- A cross shaft at the foot of a lift's folding links. It makes the left and right arms swing as one, so the deck stays level when the load stands to one side.
- Distances from the shaft's middle, the same on both sides:
  - arms from 80 to 100 mm, with 25 mm bores and a keyway 8 wide and 3.3 deep
  - pivot bushes of 25 mm bore, in blocks from 102 to 122 mm
- Both arms must point the same way.
- The frame's floor is 34 mm below the axis.
- Worst load: 3.3 kN from each arm, and 70 N m of twist from one arm to the other.
- The shaft swings slowly through less than a quarter turn, in dry bushes.
- Needed: 300 a year.

One shaft has to do three jobs: locate the arms, twist without slip, and run in bushes. I turn it from heat-treated 42CrMo4 bar, 244 mm long, and grind the seats and journals.

The middle is 30 mm thick, so each arm is pressed on against a shoulder at 80 mm. The arm's seat is 25.03 mm for the press fit. The journal outside it is 24.97, so it runs in the bush and the arm slides over it freely during assembly.

The arm pulls 22 mm from the middle of its bush: 3.3 kN x 22 mm is 73 N m, or about 58 MPa in 25 mm less the keyseat. The twist adds about 25 MPa of shear.

A standard key, 8 x 7 x 25, is longer than the 20 mm arm. I let its inner round end run into the thicker body, so 15 mm of straight key bears in the arm, at about 125 MPa. Both keyseats are milled on the same side, which sets the arms parallel.

The part in FreeCAD (millimetres):

```python
"""Lower rocker."""

import FreeCAD as App
import Part
from FreeCAD import Vector

RUNNING = 0.03  # play of a shaft in its bush, f7
SHAFT_D = 25
ROCKER_D = 30
PRESS = 0.03
ARM_T = 20
ARM_GAP = 2
TIE_X = 44
TIE_T = 12
UPPER_X = TIE_X + TIE_T + ARM_GAP
LOWER_X = UPPER_X + ARM_T + ARM_GAP
KEY = (8, 7, 25)
KEY_SUNK = 4
KEY_AT = ARM_T - 1 - KEY[2] / 2  # from the rocker's shoulder: the key's inner round end lies in the rocker's body


def turned(profile):
    """The half section of a round piece, as (radius, z), ready to revolve."""
    points = [Vector(r, 0, z) for r, z in profile]
    return Part.Face(Part.makePolygon(points + points[:1]))


def rocker_half(shoulder):
    """From the middle outward: the body, the arm's seat, the journal."""
    journal, arm_seat = (SHAFT_D - RUNNING) / 2, (SHAFT_D + PRESS) / 2
    step, end = shoulder + ARM_T, shoulder + 2 * ARM_T + ARM_GAP
    return [(ROCKER_D / 2, shoulder), (arm_seat, shoulder), (arm_seat, step), (journal, step + 0.5), (journal, end - 1), (journal - 1, end), (0, end)]


def keyway(z):
    """The round-ended cutter of a key's seat, centred at height z."""
    x, r = SHAFT_D / 2 - KEY_SUNK, KEY[0] / 2
    low, high = z - KEY[2] / 2 + r, z + KEY[2] / 2 - r
    outline = Part.Wire([
        Part.LineSegment(Vector(x, r, low), Vector(x, r, high)).toShape(),
        Part.Arc(Vector(x, r, high), Vector(x, 0, high + r), Vector(x, -r, high)).toShape(),
        Part.LineSegment(Vector(x, -r, high), Vector(x, -r, low)).toShape(),
        Part.Arc(Vector(x, -r, low), Vector(x, 0, low - r), Vector(x, r, low)).toShape(),
    ])
    return Part.Face(outline).extrude(Vector(2 * KEY_SUNK, 0, 0))


def rocker(shoulder):
    half = rocker_half(shoulder)
    section = turned([(r, -z) for r, z in half[::-1]] + half)
    shaft = section.revolve(Vector(0, 0, 0), Vector(0, 0, 1), 360)
    for z in (shoulder + KEY_AT, -shoulder - KEY_AT):
        shaft = shaft.cut(keyway(z))
    return shaft


def make_lower_rocker():
    return rocker(LOWER_X)


result = make_lower_rocker()
Part.show(result)
```
